We hold extruded axes down on flat faces from the side, so that they can be shifted for alignment and then locked. Design the holding piece; 400 a year.

Datum is the foot of the profile's side. A groove runs along that side: its lower face is 5 mm up, and it is 4 mm high and 3 mm deep. The supporting face has an M5 thread 8.5 mm out from the profile. On the narrowest support, that face ends 18.5 mm out.

Four pieces hold an axis whose motor reacts with 255 N along it, so each must resist 64 N of sliding, reversing all day. It must not mark or push the profile sideways as it is tightened.

The screw has to press the profile down, not the block. So the block stands on a 3 mm heel at its outer edge and is relieved by 0.5 mm everywhere else. The lip, 3.5 mm thick, enters the groove by 2.5 mm and bears on its lower face.

The heel's middle is 7 mm from the screw and about 16.75 mm from the lip's, so the lip gets 42% of the screw's tension. With only 2 kN in the screw that is 840 N, and at a friction of 0.15 it holds 126 N against 64 N.

The body stays 0.5 mm off the profile, which is also what the lip has left to the groove's bottom. The countersunk head centres the block on its thread, so a profile that lies more than 0.5 mm toward it is pushed back as the screw is tightened. A gap of 0.2 mm would be too little: the tolerances of extrusion and thread can use that up before any shift for alignment. Where they do, 0.5 mm still leaves 0.3 mm for the shift. At 17 mm wide it keeps to the narrow support. The M5 screw is countersunk in the 8.5 mm height. Aluminium 6061 is milled from below, which forms heel and lip together, and then faced from above.

CAD program (CadQuery, mm):

```python
"""Clamp block."""

import cadquery as cq

CLEAR_D = {2: 2.2, 2.5: 2.9, 3: 3.4, 4: 4.5, 5: 5.5, 6: 6.6, 8: 9}
CSINK = 2.24  # ISO 10642: head over thread diameter
GROOVE_Z = 5
CLAMP_L, CLAMP_W, CLAMP_H, CLAMP_LIP = 25, 17, 8.5, 2.5
CLAMP_HEEL, CLAMP_RELIEF = 3, 0.5


def make_clamp_block():
    """y = 0 is the profile's side. It stands on its heel, so that the screw draws the lip down in the profile's groove."""
    return (
        cq.Workplane("YZ")
        .polyline(
            [
                (-CLAMP_W, 0),
                (CLAMP_HEEL - CLAMP_W, 0),
                (CLAMP_HEEL - CLAMP_W, CLAMP_RELIEF),
                (-0.5, CLAMP_RELIEF),  # clear of the profile, which is shifted for alignment
                (-0.5, GROOVE_Z),
                (CLAMP_LIP, GROOVE_Z),
                (CLAMP_LIP, CLAMP_H),
                (-CLAMP_W, CLAMP_H),
            ]
        )
        .close()
        .extrude(CLAMP_L / 2, both=True)
        .faces(">Z")
        .workplane(origin=(0, -CLAMP_W / 2, CLAMP_H))
        .cskHole(CLEAR_D[5], CSINK * 5, 90)
    )


result = make_clamp_block()
```
